- Holds down the 20 kg battery of a patrol robot. Ribs under the battery keep it from moving sideways; this part stops it lifting or sliding forward and back.
- Datum: top of two cross rails, and the battery's centre.
- Battery: 250 long, 280 wide, underside at 49, top at 254. Sunk handles in its top begin 52 either side of the middle and must stay free.
- A foam strip 5 thick lies on the battery and should be squeezed to about 3.4.
- Rails: 30 wide, with M8 threads 146 before and behind the centre, 30 either side of the middle.
- Leads cross overhead at 263.
- Load: a skidding stop at 0.8 g, 157 N.
- Dry, inside a closed hull. 60 a year.

One strip over the battery, down both ends and out onto the rails does the whole job. I bend it from 90 x 3 flat bar in S235, with four bends, and zinc it. A width of 90 leaves 7 mm to each sunk handle.

The legs stand 251 apart inside, half a millimetre clear at each end, so the battery can hardly move before it meets steel. The underside of the top is at 257.4, which squeezes the foam to 3.4. The top surface at 260.4 passes below the leads.

If friction under the battery gives no help, 157 N at the top bends each leg with 157 / 2 × 257 / 2 = 10 N m. On 90 x 3 that is 75 MPa, a third of yield. The feet end 157 from the centre, still on the rails, with two 9 mm holes each.

The part in FreeCAD (millimetres):

```python
"""Battery strap."""

import math
import FreeCAD as App
import Part
from FreeCAD import Vector

CLEAR = {3: 3.4, 4: 4.5, 5: 5.5, 6: 6.6, 8: 9, 10: 11}  # ISO 273 medium
HULL_Z = 75
WALL = 6
FLOOR_Z = HULL_Z + WALL
RIB_TOP = 140
RAIL_T = 10
STRAP_X = 30
RAIL_Z = FLOOR_Z + RAIL_T
BATTERY, BATTERY_Y, STRAP_T, STRAP_W, STRAP_FOOT, STRAP_PLAY = (280, 250, 205), -205, 3, 90, 32, 0.5
FOAM_GAP = 3.4
RAIL_Y = [BATTERY_Y + k * (BATTERY[1] / 2 + 21) for k in (-1, 1)]
STRAP_H = RIB_TOP + BATTERY[2] + FOAM_GAP - RAIL_Z


def outline(*corners):
    """A face through (y, z, radius) corners. A radius of 0 leaves the corner sharp."""
    points, edges, ends = [Vector(0, y, z) for y, z, _ in corners], [], []
    for k, (p, corner) in enumerate(zip(points, corners)):
        size = corner[2]
        if size == 0:
            ends.append((p, None, p))
            continue
        a, b = (points[k - 1] - p).normalize(), (points[(k + 1) % len(points)] - p).normalize()
        half = a.getAngle(b) / 2
        back = size / math.tan(half)
        ends.append((p + a * back, p + (a + b).normalize() * (size / math.sin(half) - size), p + b * back))
    for (start, middle, end), following in zip(ends, ends[1:] + ends[:1]):
        if middle is not None:
            edges.append(Part.Arc(start, middle, end).toShape())
        edges.append(Part.LineSegment(end, following[0]).toShape())
    return Part.Face(Part.Wire(edges))


def folded(t, radius, *points):
    """The section of a folded sheet: the points run along one face, and the metal lies to their left."""
    points = [Vector(0, y, z) for y, z in points]
    lefts = [Vector(0, a.z - b.z, b.y - a.y).normalize() for a, b in zip(points, points[1:])]
    near, far = [], []
    for k, p in enumerate(points):
        a, b = lefts[max(k - 1, 0)], lefts[min(k, len(lefts) - 1)]
        q, turn = p + (a + b) * (t / (1 + a.dot(b))), a.cross(b).x
        near.append((p.y, p.z, 0 if abs(turn) < 1e-9 else radius + t * (turn > 0)))
        far.append((q.y, q.z, 0 if abs(turn) < 1e-9 else radius + t * (turn < 0)))
    return outline(*near, *far[::-1])


def bore(d, depth, place):
    """A hole down from a place."""
    return Part.makeCylinder(d / 2, depth, place, Vector(0, 0, -1))


half, end = BATTERY[1] / 2 + STRAP_PLAY, BATTERY[1] / 2 + STRAP_FOOT
section = folded(STRAP_T, STRAP_T, (-end, 0), (-half, 0), (-half, STRAP_H), (half, STRAP_H), (half, 0), (end, 0))
strap = section.translated(Vector(-STRAP_W / 2, 0, 0)).extrude(Vector(STRAP_W, 0, 0))
strap = strap.cut([bore(CLEAR[8], STRAP_T, Vector(s * STRAP_X, y - BATTERY_Y, STRAP_T)) for s in (-1, 1) for y in RAIL_Y])

result = strap
Part.show(result)
```
